Staff move the C of an X-ray stand by tubular rails along its sides. Each rail hangs between two posts; this is the post. Positions are a radius from the C's centre and a distance off its flat side face.

- Fixing point: one M6 thread in the side face, at radius 691 mm.
- A scale strip, 1 mm thick, lies on the face from radius 713 mm outward and must stay uncovered.
- Rail: 20 mm tube, its axis at radius 720 mm and 44 mm off the face. It butts against the post 10 mm from the post's mid-plane.
- A carriage passes outside radius 735 mm and up to 6 mm off the face. Fingers must not be crushed: keep 25 mm clear of it.
- Load: a 500 N pull at the rail, outward or along the radius.
- Bare hands, disinfectant, 1,440 a year.

The post has to start inside the scale, pass the carriage at finger distance and still end at radius 720. That gives a cranked shape in one plane, so I cut it by laser from 20 mm stainless plate and drill it in a jig. Type 304 needs no paint where hands rub. The laser leaves the plate's edges sharp, and a hand on the rail meets them, so they are rounded to 0.5 mm before the rail is welded on. Only the edges of the seat and of the screw's hole stay sharp: the C's side face and the screw's head cover them.

The upright stops at radius 710, 3 mm short of the scale. It leans outward only from 20 mm off the face, which leaves 25 mm to the carriage's edge. The head is nearly 29 mm wide at the tube's axis and stands at least 2 mm out past the tube all round; the rounding leaves 1.5 mm of that flat, for the weld.

An 8 mm foot with a 6.6 mm hole takes the screw. With 500 N pulling outward at 29 mm from the screw, the foot sees 14.5 N m across 13.4 x 8 mm, about 100 MPa. A pull toward the C's centre is worse: 44 mm off the face it puts 22 N m there, about 155 MPa, still under the 210 MPa or so at which 304 yields. One screw is enough, because the rail ties two posts together and keeps them from turning.

The model, in build123d:

```python
"""Grab post. x is the radius from the C's centre; y runs out from the C's mid-plane, so the side face lies at y = 80. The post passes the carriage by 25 mm, the rail by more."""

from build123d import *

ARC_HALF = 80
GRAB_R = 720
GRAB_Y = 124
GRAB_D = 20
POST_W = 20
POST_R = 691
Y = Vector(0, 1, 0)
Z = Vector(0, 0, 1)
ADD = Mode.ADD
CUT = Mode.SUBTRACT
STANDING = (Align.CENTER, Align.CENTER, Align.MIN)


def level(z):
    return Plane.XY.offset(z)


def outline(plane, corners):
    """A sketch through corners (u, v), or (u, v, radius) where they are rounded."""
    with BuildSketch(plane) as sketch:
        Polygon(*(c[:2] for c in corners), align=None)
        for u, v, radius in (c for c in corners if len(c) == 3 and c[2]):
            fillet(sketch.vertices().sort_by_distance((u, v, 0))[0], radius)
    return sketch.sketch


def pad(sketch, way, mode=ADD):
    extrude(sketch, amount=way.length, dir=way, mode=mode)


def rod(start, way, d, mode=ADD):
    with Locations(Plane(start, z_dir=way)):
        Cylinder(d / 2, way.length, align=STANDING, mode=mode)


def bore(start, way, d):
    rod(start, way, d, CUT)


CLEARANCE = {3: 3.4, 4: 4.5, 5: 5.5, 6: 6.6, 8: 9, 10: 11}

foot, neck, head = ARC_HALF + 8, POST_R + 19, GRAB_D / 2 + 2
with BuildPart() as post:
    pad(outline(level(-POST_W / 2), [(POST_R - 11, ARC_HALF), (neck, ARC_HALF), (neck, ARC_HALF + 20, 6), (GRAB_R + head, GRAB_Y - 10, 8), (GRAB_R + head, GRAB_Y + head, 11), (GRAB_R - head, GRAB_Y + head, 9),
                                     (POST_R + 7, GRAB_Y - 14, 10), (POST_R + 7, foot, 1.5), (POST_R - 11, foot, 2)]), Z * POST_W)
    fillet([e for e in post.edges() if abs(e.center().Z) > 1 and e.center().Y > ARC_HALF + 1], 0.5)  # for bare hands; the seat's edges are covered, and so are those of the hole, bored next
    bore((POST_R, ARC_HALF, 0), Y * 8, CLEARANCE[6])

result = post.part
```
